This part carries the works of a slim model servo, 20,000 a year, used in damp bays up to 60 °C. From the centre of the servo's underside (x toward the lead, z up), it holds an 8 x 10 x 14 mm motor at x = -8.25 with its face at z = 17.0; brass pin sockets at x = -3.15 and 2.1; a 6 x 1.8 mm bearing at x = 8.1, flush with the gear deck at z = 18.1; a potentiometer below that, face at z = 10.5; and a circuit board with its top at z = 2.8. Two M1.4 screws at y = ±2.9 hold the motor, whose face has a 3.3 mm boss and, at x = -11.65, a 1.1 mm hole for a peg. A 1.4 x 5 mm tapping screw at x = 2.1 holds the potentiometer by its 1.5 mm thick ear, a 5.0 mm pilot, 1.2 mm high, on its face centres it under the bearing, and a 4 mm coupler joins its shaft to the output. The board has 1.0 mm wide notches in both long edges at x = -2.9 and 4.5. The lead's sleeve has a 4.4 mm square flange behind the end wall, centred at z = 6.0. It meets a 30.0 x 10.8 mm top case at z = 18.1 (15.8 under its four corner legs) and a cover at z = 3.7 (7.2 at the ends), with 1.4 mm screws joining all three at x = ±13.35, y = ±3.7, and must stop the output's 1.8 mm thick, 4.3 mm long vane at 90 degrees either side of +x against 0.43 N m.

Gear centres must hold in damp air, so I mould it in PBT-GF30, which takes up little water. The mould parts along the upper seam: the cavity forms the deck's top, and the core forms everything that hangs below.

The deck is 1.5 mm thick, and 1.1 mm over the motor to bring its face to z = 17.0. A boss surrounds the bearing and the main socket. The bearing's seat has six small ribs that crush and so take up moulding scatter.

Two posts, 2.1 mm high, stop the vane. It touches about 1.1 x 1.8 mm of each, 3.6 mm from the axis: 118 N, or some 60 MPa at stall. The posts' outer faces and two lips, 2.5 mm high, also guide the top case before its bushes reach the pins.

Below, four ribs hold the board down. A peg on each finds a notch in the board before the terminals reach their holes.

The part in build123d (millimetres):

```python
"""Middle case."""

import math
from collections import namedtuple
from build123d import *

CASE_L, CASE_W, CASE_H = 30.0, 10.8, 29.0
CORNER_R = 0.9
WALL = 0.8
DRAFT = 0.5
SEAM_BREAK = 0.08  # edge break along both seams
SKIRT_Z, LOW_SEAM_Z = 3.7, 7.2  # lower seam: along the sides, and at the ends
SKIRT_X, LOW_SEAM_X = 9.2, 10.75
DECK_Z, LEG_Z = 18.1, 15.8  # upper seam: along the sides, and under the corner legs
LEG_X, LEG_Y, LEG_RUN = 11.3, 1.65, 1.2
OUTPUT_X = 8.1
Gear = namedtuple("Gear", "teeth shift topping easing", defaults=[0.0, 0.0])  # topping: taken off the tip circle, to leave a land; easing: more backlash
MODULE = 0.3
SMALL_PINION = MOTOR_PINION = Gear(8, 0.5, 0.1)
WHEELS = {1: Gear(26, -0.5, easing=0.03), 2: Gear(27, -0.5), 3: Gear(26, -0.5), 4: Gear(27, -0.5)}  # the first runs free wherever the motor seats in its hole
PINIONS = {1: SMALL_PINION, 2: Gear(9, 0.5, 0.1), 3: SMALL_PINION, 4: Gear(12, 0.3)}  # nine teeth leave a rim round the main pin
OUTPUT_GEAR = Gear(28, -0.3)


def centres(pinion, wheel):
    return MODULE * (pinion.teeth + wheel.teeth) / 2


def lean(height):
    """How far a drafted wall moves over this height."""
    return height * math.tan(math.radians(DRAFT))


PIN_B_X = OUTPUT_X - centres(PINIONS[4], OUTPUT_GEAR)
PIN_A_X = PIN_B_X - centres(PINIONS[3], WHEELS[4])
MOTOR_X = PIN_A_X - centres(MOTOR_PINION, WHEELS[1])
WHEEL_Z = {1: 18.35, 2: 19.4, 3: 20.35, 4: 21.6}  # underside of each wheel
STUB_PROUD = 0.05
BORE_LEAD = 0.08
FOOT_Z = {stage: z - STUB_PROUD for stage, z in WHEEL_Z.items()}  # ground lower end of each pinion
PIN_A_D = 1.2
PIN_B_D = 1.5
PIN_PLAY, PIN_PRESS = 0.01, 0.02  # the pins are ground PIN_PLAY under size: free in gears and roof bushes, tight in the deck's sockets
Bush = namedtuple("Bush", "bore lead head_d head_h waist_d collar_d sunk")
WAIST_L = 0.5
DECK_SOCKET_A = Bush(PIN_A_D - PIN_PLAY - PIN_PRESS, BORE_LEAD, 2.8, FOOT_Z[1] - DECK_Z, 2.1, 2.4, 0.8)
DECK_SOCKET_B = Bush(PIN_B_D - PIN_PLAY - PIN_PRESS, BORE_LEAD, 2.15, FOOT_Z[2] - DECK_Z, 2.15, 2.6, 1.8)  # its neck rises past the first wheel
LOWER_BEARING = (2.5, 6.0, 1.8)
LOWER_BEARING_Z = DECK_Z - LOWER_BEARING[2]
RING_PRESS, CRUSH_RIBS, CRUSH_RIB_R, CRUSH = 0.024, 6, 0.3, 0.05  # in the bearing's seat
VANE_T = 1.8
LEAD_IN = 0.15
ROOM_R, CHANNEL_W, ROOM_FILLET = 5.05, 2.8, 0.25  # both ends of the room follow the motor's can; a channel thins each end wall
DECK_UNDER_Z, MOTOR_FACE_Z, SOCKET_BOSS_D = 16.6, 17.0, 4.4
SEAT_BOSS_D, SEAT_BOSS_Z, WELL_D, WELL_BORE = 7.6, 15.2, 6.8, 5.05  # lower bearing above, potentiometer below
POST_Y, POST_L, POST_H, POST_FOOT_L, POST_FOOT_H = 3.1, 1.9, 2.1, 4.0, 1.0  # stop posts; their feet pass under the second wheel
LIP_X, LIP_L, LIP_T, LIP_H, LIP_PLAY, LIP_LEAD = -6.3, 1.8, 0.9, 2.5, 0.05, 0.25  # they guide the top case before the pins meet it
RIB_XS, RIB_T, RIB_Y = (-2.9, 4.5), 0.8, 3.0  # hold the board down and locate the cover
PEG_Y, PEG_L, PEG_TAPER = 3.8, 1.7, 3  # a peg on each rib finds its notch in the board before the terminals do
SCREW_X = 13.35
SCREW_Y = 3.7
SCREW_HOLE_D = 1.5
PILOT_D = 1.2
PILOT_SPARE = 0.6
SCREW_BOSS_D = 2.8
POT_SCREW_L = 5.0
MOTOR_BOSS_D = 3.3
MOTOR_SCREW_Y = 2.9
MOTOR_KEY_X, MOTOR_KEY_D, MOTOR_KEY_H = -3.4, 1.0, 0.5  # a peg under the deck enters a hole in the motor's face: it fits one way round
POT_FACE_Z = 10.5
POT_EAR = (PIN_B_X - OUTPUT_X, 0)
POT_EAR_T = 1.5
BOARD_Z = 2.0
BOARD_T = 0.8
LEAD_Z = 6.0
NOTCH_W = 4.4
FLANGE_H = 4.4
BOARD_TOP_Z = BOARD_Z + BOARD_T
WAIST_Z = (LOW_SEAM_Z + LEG_Z) / 2  # the middle case's screw holes are drafted both ways from here
POT_SCREW_AT = (OUTPUT_X + POT_EAR[0], POT_EAR[1])
END_FACE_X = CASE_L / 2 - lean(DECK_Z - LEAD_Z)  # the end wall where the lead leaves
CORNERS = [(sx * SCREW_X, sy * SCREW_Y) for sx in (-1, 1) for sy in (-1, 1)]
DECK_SOCKETS = {DECK_SOCKET_A: Location((PIN_A_X, 0, DECK_Z)), DECK_SOCKET_B: Location((PIN_B_X, 0, DECK_Z))}
UP = (Align.CENTER, Align.CENTER, Align.MIN)
DOWN = (Align.CENTER, Align.CENTER, Align.MAX)


def level(z):
    return Plane.XY.offset(z)


def lower_skin():
    """The outside of middle case and bottom cover, drafted down from the upper seam."""
    with BuildPart() as skin:
        with BuildSketch(level(DECK_Z)):
            RectangleRounded(CASE_L, CASE_W, CORNER_R)
        extrude(amount=-DECK_Z, taper=DRAFT)
    return skin.part


def under_low_seam(gap=0.0):
    """All that lies below the stepped lower seam."""
    half = [(SKIRT_X + gap, SKIRT_Z), (LOW_SEAM_X + gap, LOW_SEAM_Z), (2 * CASE_L, LOW_SEAM_Z), (2 * CASE_L, -CASE_H)]
    with BuildPart() as zone:
        with BuildSketch(Plane.XZ):
            Polygon(*[(-x, z) for x, z in half], *half[::-1], align=None)
        extrude(amount=CASE_L, both=True)
    return zone.part


def leg_zones(gap=0.0):
    """The four corners in which the top case reaches below the upper seam."""
    with BuildPart() as zone:
        for z, run in ((DECK_Z, gap), (LEG_Z, LEG_RUN + gap)):
            with BuildSketch(level(z)):
                with Locations((LEG_X + run, LEG_Y + run)):
                    Rectangle(CASE_L - run, CASE_L - run, align=Align.MIN)
        loft(ruled=True)
        # inside each leg a boss stands round the screw
        with Locations((SCREW_X, SCREW_Y, LEG_Z)):
            Cone(SCREW_BOSS_D / 2 - gap, SCREW_BOSS_D / 2 - gap + lean(DECK_Z - LEG_Z), DECK_Z - LEG_Z, align=UP)
        mirror(about=Plane.XZ)
        mirror(about=Plane.YZ)
    return zone.part


def room(mouth_z, end_z, half_width, half_length, lead_channel_w=CHANNEL_W):
    """The hollow of a case part, drafted from its mouth."""
    depth = end_z - mouth_z
    with BuildPart() as hollow:
        with BuildSketch(level(mouth_z)):
            SlotCenterToCenter(2 * abs(MOTOR_X), 2 * (ROOM_R + lean(abs(depth))))
        extrude(amount=depth, taper=DRAFT)
        with BuildSketch(level(mouth_z)):
            Rectangle(CASE_L, 2 * half_width)
        extrude(amount=depth, taper=DRAFT, mode=Mode.INTERSECT)
        for side, width in ((-1, CHANNEL_W), (1, lead_channel_w)):
            with BuildSketch(level(mouth_z)):
                with Locations((side * half_length / 2, 0)):
                    Rectangle(half_length, width)
            extrude(amount=depth, taper=DRAFT)
        fillet(hollow.edges() - hollow.faces().sort_by_distance((0, 0, mouth_z))[0].edges(), ROOM_FILLET)
    return hollow.part


def bush_shank(sizes):
    """The part of a bush or socket that is moulded into the case, toward -Z; the plastic closes behind its collar."""
    with BuildPart() as shank:
        Cylinder(sizes.waist_d / 2, WAIST_L, align=DOWN)
        with Locations((0, 0, -WAIST_L)):
            Cylinder(sizes.collar_d / 2, sizes.sunk - WAIST_L, align=DOWN)
    return shank.part


def bearing_seat(bearing, depth):
    """From its mouth toward +Z. Crush ribs take up the scatter of the moulding."""
    radius = bearing[1] / 2
    with BuildPart() as seat:
        with BuildSketch():
            Circle(radius - RING_PRESS / 2)
            with PolarLocations(radius + CRUSH_RIB_R - CRUSH, CRUSH_RIBS, start_angle=30):
                Circle(CRUSH_RIB_R, mode=Mode.SUBTRACT)
        extrude(amount=depth)
        Cone(radius + CRUSH, radius - 2 * CRUSH, 2 * LEAD_IN, align=UP)
    return seat.part


def on_outside(edge, inset=0.2):
    """True for an edge that lies all along the case's upright outer faces."""
    def depth(p):
        dx, dy = abs(p.X) - (CASE_L / 2 - CORNER_R), abs(p.Y) - (CASE_W / 2 - CORNER_R)
        return CORNER_R - (math.hypot(dx, dy) if dx > 0 and dy > 0 else max(dx, dy))
    return all(abs(depth(edge @ t)) < inset for t in (0, 0.5, 1))


inner_y = CASE_W / 2 - lean(DECK_Z - SKIRT_Z) - WALL
guide_y = CASE_W / 2 - WALL - LIP_PLAY
with BuildPart() as case:
    add(lower_skin())
    add(under_low_seam(), mode=Mode.SUBTRACT)
    chamfer([e for e in case.edges() if on_outside(e) and e.bounding_box().max.Z < LOW_SEAM_Z + 0.1], SEAM_BREAK)
    add(leg_zones(), mode=Mode.SUBTRACT)
    chamfer([e for e in case.edges() if on_outside(e, 0.05) and e.bounding_box().min.Z > LEG_Z - 0.1], SEAM_BREAK)
    # room for motor, potentiometer and board; the deck is thinner over the motor
    with BuildPart(mode=Mode.SUBTRACT):
        add(room(SKIRT_Z, MOTOR_FACE_Z, inner_y, CASE_L / 2 - lean(DECK_Z - SKIRT_Z) - WALL))
        with BuildSketch(level(DECK_UNDER_Z)):
            with Locations((MOTOR_X + ROOM_R - 0.7, 0)):
                Rectangle(CASE_L, CASE_W, align=(Align.MIN, Align.CENTER))
            with Locations((MOTOR_X, 0)):
                Circle(ROOM_R + 0.05, mode=Mode.SUBTRACT)
        extrude(amount=1, mode=Mode.SUBTRACT)
        with Locations((MOTOR_X + MOTOR_KEY_X, 0, MOTOR_FACE_Z)):
            Cone(MOTOR_KEY_D / 2 - 0.1, MOTOR_KEY_D / 2, MOTOR_KEY_H, align=DOWN, mode=Mode.SUBTRACT)
        # boss round the lower bearing and the main pin's socket, well for the coupler, and the post for the potentiometer's ear with its web
        with BuildSketch(level(SEAT_BOSS_Z)):
            with Locations((OUTPUT_X, 0)):
                Circle(SEAT_BOSS_D / 2)
            SlotCenterPoint(((OUTPUT_X + PIN_B_X) / 2, 0), (PIN_B_X, 0), SOCKET_BOSS_D)
        extrude(amount=DECK_Z - SEAT_BOSS_Z, mode=Mode.SUBTRACT)
        with BuildSketch(level(POT_FACE_Z)):
            with Locations((OUTPUT_X, 0)):
                Circle(WELL_D / 2)
                SlotCenterPoint((POT_EAR[0] / 2, POT_EAR[1] / 2), POT_EAR, RIB_T)
            with Locations(POT_SCREW_AT):
                Circle(SCREW_BOSS_D / 2)
        extrude(amount=DECK_Z - POT_FACE_Z, taper=-DRAFT, mode=Mode.SUBTRACT)
    # pocket for the upper edge of the sleeve's flange
    with Locations((END_FACE_X - WALL, 0, LEAD_Z)):
        Box(3, NOTCH_W + 0.1, FLANGE_H + 0.2, align=(Align.MAX, Align.CENTER, Align.CENTER), mode=Mode.SUBTRACT)
    # four ribs reach down to the board, inside the cover's walls
    rib_depth = inner_y - LIP_PLAY - RIB_Y
    with BuildSketch(level(BOARD_TOP_Z)):
        with Locations(*[(x, side * (RIB_Y + rib_depth / 2)) for x in RIB_XS for side in (-1, 1)]):
            Rectangle(RIB_T, rib_depth)
    extrude(amount=SKIRT_Z - BOARD_TOP_Z + 0.1)
    peg_depth = inner_y - LIP_PLAY - PEG_Y
    with BuildSketch(level(BOARD_TOP_Z)):
        with Locations(*[(x, side * (PEG_Y + peg_depth / 2)) for x in RIB_XS for side in (-1, 1)]):
            Rectangle(RIB_T, peg_depth)
    extrude(amount=-PEG_L, taper=PEG_TAPER)
    with BuildPart():
        grown = lean(DECK_Z - SKIRT_Z)
        with BuildSketch(level(DECK_Z - 0.5)):
            with Locations(*[(x, side * (RIB_Y - grown + 1)) for x in RIB_XS for side in (-1, 1)]):
                Rectangle(RIB_T + 2 * grown, 2)
        extrude(amount=SKIRT_Z - DECK_Z + 0.5, taper=DRAFT)
        add(under_low_seam(), mode=Mode.SUBTRACT)
    # stop posts for the output's vane; their outer faces locate the top case's walls
    face_x = OUTPUT_X - VANE_T / 2
    for side in (-1, 1):
        with BuildSketch(Plane.XZ.offset(side * POST_Y)):
            with Locations((face_x, DECK_Z)):
                Rectangle(POST_L, POST_H, align=(Align.MAX, Align.MIN))
                Rectangle(POST_FOOT_L, POST_FOOT_H, align=(Align.MAX, Align.MIN))
        extrude(amount=side * (guide_y - POST_Y))
    # lips that locate the top case's walls at the motor's end
    with BuildSketch(level(DECK_Z)):
        with Locations(*[(LIP_X, side * (guide_y - LIP_T / 2)) for side in (-1, 1)]):
            Rectangle(LIP_L, LIP_T)
    extrude(amount=LIP_H, taper=1)
    chamfer(case.edges().group_by(Axis.Z)[-1], LIP_LEAD)
    # seats and holes in the deck
    for sizes, place in DECK_SOCKETS.items():
        with Locations(place):
            add(bush_shank(sizes), mode=Mode.SUBTRACT)
    with Locations((MOTOR_X, 0, DECK_Z)):
        Cylinder(MOTOR_BOSS_D / 2 + 0.02, 2, align=DOWN, mode=Mode.SUBTRACT)
        with GridLocations(0, 2 * MOTOR_SCREW_Y, 1, 2):
            Cylinder(SCREW_HOLE_D / 2, 2, align=DOWN, mode=Mode.SUBTRACT)
    with Locations(Location((OUTPUT_X, 0, DECK_Z), (180, 0, 0))):
        add(bearing_seat(LOWER_BEARING, DECK_Z - LOWER_BEARING_Z), mode=Mode.SUBTRACT)
    with Locations((OUTPUT_X, 0, POT_FACE_Z)):
        Cone(WELL_BORE / 2, WELL_BORE / 2 - lean(DECK_Z - POT_FACE_Z), DECK_Z - POT_FACE_Z, align=UP, mode=Mode.SUBTRACT)
        Cone(WELL_BORE / 2 + LEAD_IN, WELL_BORE / 2 - LEAD_IN, 2 * LEAD_IN, align=UP, mode=Mode.SUBTRACT)
    with Locations((*POT_SCREW_AT, POT_FACE_Z)):
        Cylinder(PILOT_D / 2, POT_SCREW_L - POT_EAR_T + PILOT_SPARE, align=UP, mode=Mode.SUBTRACT)
    with Locations(*[(x, y, WAIST_Z) for x, y in CORNERS]):
        Cone(SCREW_HOLE_D / 2, SCREW_HOLE_D / 2 + lean(5), 5, align=UP, mode=Mode.SUBTRACT)
        Cone(SCREW_HOLE_D / 2 + lean(5), SCREW_HOLE_D / 2, 5, align=DOWN, mode=Mode.SUBTRACT)

result = case.part
```
